Positions: x from the pole's middle, y from the rail's face (front negative), z from the underside, in mm.
- Job: main shell of one pole of a fuse holder; it hangs on the rail and seats everything inside.
- Rail: 35 over the lips, lips 1 thick, upper edge at z 58.6.
- Room: 17.8 wide; nose up to 45 high; shoulders within 44 of the rail.
- A separate cover closes the left side.
- Carrier: turns 60 degrees about y -49, z 22.5, with a 4.3 bore. Its bulkhead's front face is at y -40.2 when shut.
- Fuse: 10.3 x 38, axis y -33, z 15.8 to 53.8; its end swings at up to 37.5 from the pivot and must stay covered for the first 25 degrees.
- Two wire cages, 7.6 wide and 8 high, at x -3.9, z 9 and 73, slide 5.35 front to back. Their M4 screws have 6.6 heads and must stay in.
- Two contacts with sprung jaws, 5.2 high, grip the fuse's caps at z 18.9 and 51.4.
- A sprung rail catch holds the rail's lower lip and slides down 2.8 to let go.
- A nub on the carrier's spring arm, at y -15.2, z 25, needs a bead to hold the carrier shut.
- Two clips in the back, at z 33 and 63.6, tie this pole to the next.
- 690 V indoors, warm from 3 W in the fuse.
- 200,000 a year.

The shell must insulate at 690 V, stay stiff when warm and hold many seats in place. I mould it in flame-retardant PA6-GF30, drawn across the pole. The rail recess and hook then lie in the side outline, and slides form openings such as the screw wells and wire mouths.

The hook reaches 2.6 mm behind the upper lip in a 1.15 mm slot. End walls are 1.3 mm and the side is 1.1 mm, with 0.5 degrees of draft. A ledge inside a 0.6 mm skirt takes the cover.

A 4 mm post carries the carrier and a second one stops it at 60 degrees. Both are cored to leave 1.1 mm walls, which makes the sinks on the outside shallower; to avoid them, the walls would have to be about 0.7 mm on this 1.1 mm side. The hood's underside is an arc of 38.4 mm about the pivot, so it covers the fuse's end until that starts to pass the hood's front edge, at about 25 degrees. Each well narrows to 5.2 mm, which keeps the 6.6 mm screw head in. Ribs form the cages' shafts.

The model, in build123d:

```python
"""Base."""

from math import acos, asin, cos, degrees, radians, sin, tan
from build123d import *

POLE, HEIGHT, NOSE_HEIGHT = 17.8, 82, 44.5  # modular device, DIN 43880
SHOULDER, FRONT, BACK, HEEL = -41.5, -60, 5.5, -4.7
WALL, SIDE, RIB, SKIRT, DRAFT = 1.3, 1.1, 1.3, 0.6, 0.5
HALF, MID = POLE / 2, HEIGHT / 2
INNER, RIM_X = HALF - SIDE, 0.2 - HALF  # the cover stands proud of the base's rim, which leaves the seam between the poles
NOSE_LOW, NOSE_TOP = MID - NOSE_HEIGHT / 2, MID + NOSE_HEIGHT / 2
RECESS_DEPTH, RECESS_WIDTH, RECESS_FROM, BAND_Z, BAND_HEIGHT = 0.9, 9, 13, 16, 2.8
GRIP_Y, SCOOP_R, SCOOP_DEPTH, SCOOP_Y = -53.3, 17.5, 1.85, -55  # front edge of the hood over the nose, and its finger scoop
HOOD_TOP = NOSE_TOP + 0.15  # at the shoulder; draft
RAIL_LOW, RAIL_TOP, LIP_SLOT, HOOK_TIP = 23.25, 58.6, 1.15, 56
NOTCH_Y, NOTCH_Z, NOTCH_HEIGHT, BACK_TOP = 3, 63.6, 3, 66.4
HEEL_TOP, NOTCH_LOW, NOTCH_TOP = RAIL_LOW + 0.1, NOTCH_Z - NOTCH_HEIGHT / 2, NOTCH_Z + NOTCH_HEIGHT / 2
TERMINAL_X, TERMINAL_Z = -3.9, 9
WELL_D, WELL_THROAT, WELL_DEPTH = 6.6, 5.2, 3.4
MOUTH_WIDTH, MOUTH_LENGTH, MOUTH_Y, MOUTH_WALL = 6.8, 10, -20.6, 2.8
BLIND_X, BLIND_Y, BLIND_DEPTH = 4.4, -11, 3.7  # mouth of the neutral terminal, shut in a fused pole
HEAD_HEIGHT = 2.6
SHANK = 10.1
CAGE_T = 1
CAGE_WIDTH = 7.6
CAGE_LENGTH = 8
WIRE_GAP = 5.5
TIP_Y = SHOULDER + WELL_DEPTH + 0.15 + HEAD_HEIGHT + SHANK
BAY_LOW, BAY_TOP = TERMINAL_Z - CAGE_LENGTH / 2 - 0.1, TERMINAL_Z + CAGE_LENGTH / 2 + 0.1
FUSE_D = 10.3
FUSE_LENGTH = 38
FUSE_Z = 15.8
STRIP_T, STRIP_R, JAW_HEIGHT, JAW_BACK, JAW_SQUEEZE = 0.8, 0.8, 5.2, -15.1, 0.2
TONGUE_WIDTH = 5.3
TOE_Z = 3.9
TOE_ANGLE = 35
SPRING_T = 0.6
JAW_Z = {-1: FUSE_Z + 3.1, 1: FUSE_Z + FUSE_LENGTH - 2.4}  # by end: -1 lower, 1 upper; at the caps' ends, so that they let go early
LEAF_X = FUSE_D / 2 - JAW_SQUEEZE + STRIP_T / 2
NECK = LEAF_X - STRIP_T / 2 - STRIP_R
TAIL_LEFT = TERMINAL_X - TONGUE_WIDTH / 2
TAIL_RIGHT = TAIL_LEFT + 2 * NECK
SEAT_Y, SEAT_FRONT, LEAF_PAD_Y, KEEPER_Y = JAW_BACK + SPRING_T + 0.05, -22.5, -28.2, JAW_BACK - STRIP_T - 0.2
CAGE_BACK = TIP_Y + STRIP_T + WIRE_GAP + CAGE_T
PIVOT_Y, PIVOT_Z, POST_D, POST_LENGTH, OPEN = -49, 22.5, 4, 5, 60
PLATE, GRIP_DEPTH = 1.4, 3.8
LINK_Y = -57.8
LINK_Z = 44.2
NARROW = 3.5
BULKHEAD_Y = -40.2
STOP_R = 14
GUIDE_R = 38.4
ARM_Y = -16.7
NUB_Z = 25
NUB_HEIGHT = 1.5
BEAD_R = 1.5
PLATE_BACK = FRONT + PLATE
CATCH_LOW = 15
CATCH_TRAVEL = 2.8
FLANGE_Y = -7.55
LUG_Z = 19.5
CATCH_ROOF = 28
CATCH_STOP = CATCH_LOW - CATCH_TRAVEL - 0.2
COIL_D = 3.8
COIL_Y = -11
COIL_Z = 6.2
CLIP_GRIP, CLIP_LEG, CLIP_T, CLIP_HEIGHT, BARB = 2, 7.2, 0.9, 2.6, 0.7
CLIP_SEATS = [(NOTCH_Y, NOTCH_Z), (0, 33)]
TOP_POST = (-35.5, 64)


def polar(r, angle):
    """The (y, z) at r from the pivot, angle degrees behind the upright."""
    return PIVOT_Y + r * sin(radians(angle)), PIVOT_Z + r * cos(radians(angle))


def arc(r, start, end):
    """Outline points for an arc about the pivot."""
    return [polar(r, start), (*polar(r / cos(radians(end - start) / 2), (start + end) / 2), r), polar(r, end)]


def angle_at(r, y=None, z=None):
    """The angle at which that circle about the pivot reaches y, or z."""
    return degrees(asin((y - PIVOT_Y) / r) if z is None else acos((z - PIVOT_Z) / r))


def box(y0, y1, z0, z1):
    return [(y0, z0), (y1, z0), (y1, z1), (y0, z1)]


def at_end(end, z):
    """A height of the lower terminal, taken to that end."""
    return MID + end * (MID - z)


def toe_y(z):
    """The middle of the lower tongue's toe, which is bent forward out of the wire's way."""
    return TIP_Y + STRIP_T / 2 - (TOE_Z - z) * tan(radians(TOE_ANGLE))


def mirrored(points):
    return [(y, HEIGHT - z, *r) for y, z, *r in reversed(points)]


def profile(points):
    """A side outline through (y, z) or (y, z, corner radius); a corner that takes both its sides whole is a plain arc."""
    corners = [Vector(p[:2]) for p in points]
    with BuildSketch() as sketch:
        with BuildLine():
            ends = []
            for k, (corner, point) in enumerate(zip(corners, points)):
                a, b = ((corners[(k + way) % len(points)] - corner).normalized() for way in (-1, 1))
                leg = point[2] / tan(radians(a.get_angle(b)) / 2) if point[2:] else 0
                ends.append((corner + a * leg, corner + b * leg))
                if leg:
                    TangentArc(*ends[-1], tangent=-a)
            for (_, start), (end, _) in zip(ends, ends[1:] + ends[:1]):
                if (end - start).length > 1e-6:
                    Line(start, end)
        make_face()
    return sketch.sketch


def drafted(outline, x0, x1, angle=DRAFT):
    """A side outline, true at x0, drawn to x1 and narrowing by the draft."""
    plane = Plane.YZ.offset(x0)
    with BuildPart() as part:
        with BuildSketch(plane):
            add(profile(outline) if isinstance(outline, list) else outline)
        extrude(amount=x1 - x0)
        if angle:
            sides = [f for f in part.faces() if abs(f.normal_at().X) < 0.5]
            draft(sides, plane, angle if x1 > x0 else -angle)
    return part.part


def disc(centre, r, length=0):
    """A circle, or an upright oblong of that length."""
    with BuildSketch() as sketch:
        with Locations(centre):
            SlotOverall(length, 2 * r, rotation=90) if length else Circle(r)
    return sketch.sketch


CHEEK_Y = PLATE_BACK + 0.05  # the carrier's plate shuts on this edge
OUTLINE = [
    (SHOULDER, 0, 0.6), (HEEL - 0.9, 0), (HEEL, 2.3), (HEEL, HEEL_TOP, 1), (0, HEEL_TOP),
    (0, RAIL_TOP), (LIP_SLOT, RAIL_TOP), (LIP_SLOT + 0.05, RAIL_TOP - 1.4), (3.2, HOOK_TIP), (BACK, HOOK_TIP),
    (BACK, NOTCH_LOW), (NOTCH_Y, NOTCH_LOW), (NOTCH_Y, NOTCH_TOP), (BACK, NOTCH_TOP), (BACK, BACK_TOP),
    (0, HEIGHT), (SHOULDER, HEIGHT, 0.9), (SHOULDER, HOOD_TOP), (CHEEK_Y, NOSE_TOP),
    (CHEEK_Y, LINK_Z + 3.4), (LINK_Y + 2.6, LINK_Z + 3.4, 1.6),  # notch for the carrier's link boss
    (LINK_Y + 2.6, LINK_Z - 3.2, 1.6), (CHEEK_Y, LINK_Z - 4.9),
    *arc(PIVOT_Y - CHEEK_Y, -90, -angle_at(PIVOT_Y - CHEEK_Y, z=NOSE_LOW)),  # room for the plate to swing
    (SHOULDER, NOSE_LOW)]
HOOD = [(CHEEK_Y, MID), (2 * SHOULDER - CHEEK_Y, MID), (2 * SHOULDER - CHEEK_Y, 2 * HOOD_TOP - NOSE_TOP), (CHEEK_Y, NOSE_TOP)]
PAD_BACK, SHOULDER_BACK, WELL_BACK = MOUTH_Y + MOUTH_LENGTH / 2 + WALL, SHOULDER + RECESS_DEPTH + 1, SHOULDER + WELL_DEPTH
END_WALL = [  # with a ramp behind the tongue's toe, which takes the screwdriver's push
    (SHOULDER_BACK, BAY_TOP + 0.5), (WELL_BACK, BAY_TOP + 0.5), (WELL_BACK, WALL), *[(toe_y(z) + 0.65, z) for z in (WALL, MOUTH_WALL)],
    (PAD_BACK, MOUTH_WALL), (PAD_BACK, WALL)]
KEEPER_Z, OVER_R = JAW_Z[1] + JAW_HEIGHT / 2 + 0.2, GUIDE_R + RIB
GUIDE = [  # the hood's underside holds the cartridge down and covers it until both caps are free; it runs on as the upper jaw's keeper
    *arc(OVER_R, angle_at(OVER_R, SHOULDER_BACK), angle_at(OVER_R, z=KEEPER_Z + RIB)), (KEEPER_Y, KEEPER_Z + RIB), (KEEPER_Y, KEEPER_Z),
    *arc(GUIDE_R, angle_at(GUIDE_R, z=KEEPER_Z), angle_at(GUIDE_R, GRIP_Y))]
NOSE_GAP = [(GRIP_Y, NOSE_TOP + 1), (FRONT, NOSE_TOP + 1), (FRONT, NOSE_LOW - 1), (PIVOT_Y + 2.9, NOSE_LOW - 1), (PIVOT_Y + 2.9, NOSE_LOW + SKIRT)]
CATCH_GAP = [(HEEL + 1.6, CATCH_STOP), (HEEL + 1.6, HEEL_TOP), (HEEL - WALL, HEEL_TOP)]
ROOM = [
    *END_WALL, (HEEL - 1.8, WALL), (HEEL - WALL, 2.6), (HEEL - WALL, CATCH_STOP), *CATCH_GAP, (HEEL - WALL, HEEL_TOP + WALL), (-WALL, HEEL_TOP + WALL),
    (-WALL, RAIL_TOP + WALL), (NOTCH_Y - WALL, RAIL_TOP + WALL), (NOTCH_Y - WALL, BACK_TOP), (BACK - 1.4, BACK_TOP),
    (-0.9, HEIGHT - WALL), *mirrored(END_WALL), *GUIDE, *NOSE_GAP, (PIVOT_Y + 3.6, NOSE_LOW + WALL), (SHOULDER_BACK, NOSE_LOW + WALL)]
LEDGE_Y = SHOULDER_BACK - 0.5
END_LEDGE = [(LEDGE_Y, BAY_TOP + 0.8), (SHOULDER + SKIRT, BAY_TOP + 0.8), (SHOULDER + SKIRT, SKIRT)]
REBATE = [  # the cover lies on all the walls, inside a skirt
    *END_LEDGE, (HEEL - WALL, SKIRT), (HEEL - SKIRT, 2.4), (HEEL - SKIRT, CATCH_STOP), *CATCH_GAP, (HEEL - WALL, HEEL_TOP + SKIRT), (-SKIRT, HEEL_TOP + SKIRT),
    (-SKIRT, RAIL_TOP + SKIRT), (NOTCH_Y - SKIRT, RAIL_TOP + SKIRT), (NOTCH_Y - SKIRT, NOTCH_TOP + SKIRT), (BACK - SKIRT, NOTCH_TOP + SKIRT), (BACK - SKIRT, BACK_TOP),
    (-0.4, HEIGHT - SKIRT), *mirrored(END_LEDGE), (LEDGE_Y, NOSE_TOP - SKIRT), (GRIP_Y, NOSE_TOP - SKIRT), *NOSE_GAP, (LEDGE_Y, NOSE_LOW + SKIRT)]
STOP_ANGLE = angle_at(STOP_R, BULKHEAD_Y - POST_D / 2)  # where the stop post meets the open carrier's bulkhead
STOP_POST = polar(STOP_R, STOP_ANGLE - OPEN)
POSTS = [(PIVOT_Y, PIVOT_Z), STOP_POST]
PEGS = [*POSTS, TOP_POST]


def side_features(way):
    """Ribs and posts that stand alike on the base (way 1) and the cover (-1), as drafted solids."""
    seats = [(box(SEAT_FRONT, SEAT_Y - 0.8 + 1.2 * way, z, z + RIB), NECK + 0.15)
             for z in (JAW_Z[-1] + JAW_HEIGHT / 2 + 0.1, JAW_Z[1] - JAW_HEIGHT / 2 - 0.1 - RIB)]
    sink, under = 0.6 * (way > 0), (BAY_TOP + RIB - 0.2 * way, JAW_Z[-1] - JAW_HEIGHT / 2 - 0.1)
    tail = KEEPER_Y + 0.2 - sink, SEAT_Y - 0.1 + sink
    pads = [(outline, NECK + 0.1) for outline in (  # on the tails' edges, and under the lower leaves
        box(*tail, *under), box(*tail, KEEPER_Z + 0.05, KEEPER_Z + RIB - 0.05), box(LEAF_PAD_Y, LEAF_PAD_Y + RIB, *under))]
    coil = [(box(COIL_Y - RIB / 2, COIL_Y + RIB / 2, COIL_Z - way * 0.3, LUG_Z - CATCH_TRAVEL - 0.5), COIL_D / 2 + 0.2)]
    ledges = [(box(y - CLIP_LEG, y - WALL + way * 0.3, z - RIB / 2, z + RIB / 2), HALF - CLIP_GRIP) for y, z in CLIP_SEATS]
    posts = [(disc(centre, POST_D / 2), INNER - POST_LENGTH) for centre in (POSTS if way > 0 else PEGS)]
    return [drafted(outline, way * INNER, way * top) for outline, top in seats + pads + coil + ledges + posts]


def base_ribs():
    """Partitions and seats inside the base: (outline, x of the top)."""
    seat, back, bay_wall, slot = SEAT_Y, SEAT_Y + RIB, BAY_TOP + RIB, TIP_Y + STRIP_T + 0.1
    bay = [  # the cage's shaft with its boxed stop, its runners, and the floor of the shut mouth
        (box(SHOULDER + 1.5, TIP_Y - 0.1, BAY_TOP, bay_wall), -INNER),
        (box(TIP_Y - 1, TIP_Y + 2, BAY_TOP + 0.05, bay_wall - 0.05), TAIL_RIGHT + 0.1),
        ([(slot, BAY_TOP), (CAGE_BACK, BAY_TOP), (CAGE_BACK, BAY_LOW), (seat + 0.5, BAY_LOW), (seat + 0.5, BAY_LOW + RIB),
          (CAGE_BACK + RIB, BAY_LOW + RIB), (CAGE_BACK + RIB, BAY_TOP), (seat + 0.5, BAY_TOP), (seat + 0.5, bay_wall),
          (slot, bay_wall, STRIP_R)], -INNER),
        (box(SHOULDER + 2.5, TIP_Y - 0.3, BAY_LOW - RIB, BAY_LOW), TERMINAL_X + CAGE_WIDTH / 2 - CAGE_T),
        *[(box(y, y + RIB, z, BAY_TOP + 0.5), TERMINAL_X + CAGE_WIDTH / 2 + 0.15)
          for y, z in ((-32, BAY_LOW - 0.5), (-28.5, BAY_LOW - 0.5), (-24, MOUTH_WALL - 0.4), (-21, MOUTH_WALL - 0.4))],
        ([(CAGE_BACK + 0.5, 0.8), (HEEL - 1.2, 0.8), (HEEL - 0.5, 2.8), (HEEL - 0.5, BLIND_DEPTH + 1.6),
          (CAGE_BACK + 0.5, BLIND_DEPTH + 1.6)], BLIND_X - MOUTH_WIDTH / 2 - 0.8)]
    floor, roof, bead_y = CATCH_ROOF + RIB, at_end(1, BAY_LOW), ARM_Y + 0.1 + BEAD_R
    bead_z = NUB_Z + ARM_Y + NUB_HEIGHT - bead_y + BEAD_R * 2**0.5  # on the nub's holding flank
    return bay + [(mirrored(outline), x) for outline, x in bay] + [
        # rear wall of the fuse chamber, with the catch's compartment behind it
        ([(seat, COIL_Z - RIB), (HEEL - 0.8, COIL_Z - RIB), (HEEL - 0.8, COIL_Z), (back, COIL_Z), (back, CATCH_ROOF),
          (-0.8, CATCH_ROOF), (-0.8, floor), (back, floor), (back, roof), (seat, roof)], -INNER),
        (disc((bead_y, bead_z), BEAD_R), -NARROW),  # the detent's bead
        # guides of the catch; the lower one ends its travel
        (box(FLANGE_Y - 0.1 - RIB, FLANGE_Y - 0.1, COIL_Z - 0.5, LUG_Z - CATCH_TRAVEL), -3),
        (box(FLANGE_Y - 0.1 - RIB, FLANGE_Y - 0.1, LUG_Z + 2, CATCH_ROOF + 0.5), -INNER)]


def front_openings(reach=1):
    """Screw wells and the recesses beside the nose, a T below and a cross above, carried on outward by reach."""
    with BuildPart() as part:
        with BuildSketch(Plane.XZ.offset(-SHOULDER - RECESS_DEPTH)):
            for end, to in ((-1, BAND_Z), (1, NOSE_LOW + 1)):
                with Locations((0, at_end(end, BAND_Z))):
                    Rectangle(POLE + 1, BAND_HEIGHT)
                with Locations((0, at_end(end, (RECESS_FROM + to) / 2))):
                    Rectangle(RECESS_WIDTH, to - RECESS_FROM)
        extrude(amount=RECESS_DEPTH + reach)
        add(drafted(HOOD, RIM_X, HALF), mode=Mode.SUBTRACT)  # the upper recess ends on the hood
        for end in (-1, 1):
            with Locations(Plane.XZ.offset(-SHOULDER) * Pos(TERMINAL_X, at_end(end, TERMINAL_Z))):
                Cone(WELL_THROAT / 2, WELL_D / 2, WELL_DEPTH, align=(Align.CENTER, Align.CENTER, Align.MAX))
                Cylinder(WELL_D / 2, reach, align=(Align.CENTER, Align.CENTER, Align.MIN))
                Cylinder(WELL_THROAT / 2, WELL_DEPTH + 0.3, align=(Align.CENTER, Align.CENTER, Align.MAX))
    return part.part


def mouths(end, reach=1):
    """The wire mouth and the shut mouth at one end, with their chamfers."""
    face, edge, throat = Plane.XY.offset(at_end(end, 0)), MOUTH_Y - MOUTH_LENGTH / 2, TIP_Y + STRIP_T - 0.1
    lip = [(edge, 0), (throat, 1.2), (throat + 0.05, BAY_LOW), (edge, BAY_LOW)]  # leads the wire behind the tongue
    with BuildPart() as part:
        for x, y, depth in ((TERMINAL_X, MOUTH_Y, MOUTH_WALL + 0.3), (BLIND_X, BLIND_Y, BLIND_DEPTH)):
            for inset, amount, taper in ((0, end * reach, 0), (0, -end * 0.5, 45), (0.5, -end * depth, 1)):
                with BuildSketch(face):
                    with Locations((x, y)):
                        Rectangle(MOUTH_WIDTH - 2 * inset, MOUTH_LENGTH - 2 * inset)
                extrude(amount=amount, taper=taper)
        add(drafted(lip if end < 0 else mirrored(lip), -HALF, HALF, 0), mode=Mode.SUBTRACT)
    return part.part


def clip_slots(reach=1):
    """Slots in the back; a pole clip's leg bears on the outer edge."""
    width = CLIP_T + BARB + 0.3
    with BuildPart() as part:
        for y, z in CLIP_SEATS:
            with BuildSketch(Plane.XZ.offset(WALL + 0.4 - y)):
                with Locations((0, z)), GridLocations(POLE - 2 * CLIP_GRIP - width, 0, 2, 1):
                    Rectangle(width, CLIP_HEIGHT + 0.2)
            extrude(amount=-WALL - 0.4 - reach)
    return part.part


def envelope():
    return drafted(OUTLINE, RIM_X, HALF)


def scoop():
    with BuildPart() as part:
        with Locations((0, SCOOP_Y, NOSE_TOP - SCOOP_DEPTH + SCOOP_R)):
            Sphere(SCOOP_R, rotation=(0, 90, 0))
        add(drafted(box(GRIP_Y - 0.3, SHOULDER - 1, NOSE_TOP - GRIP_DEPTH, NOSE_TOP + 0.5), RIM_X, INNER - 0.05, 0), mode=Mode.INTERSECT)
    return part.part


with BuildPart() as part:
    add(envelope())
    add([drafted(ROOM, RIM_X, INNER), drafted(REBATE, RIM_X, -INNER)], mode=Mode.SUBTRACT)
    add([drafted(outline, INNER, top) for outline, top in base_ribs()] + side_features(1))
    add([front_openings(), scoop(), mouths(-1), mouths(1), clip_slots()], mode=Mode.SUBTRACT)
    add([drafted(disc(centre, POST_D / 2 - SIDE), 0, INNER, 0) for centre in POSTS], mode=Mode.SUBTRACT)

result = part.part
```
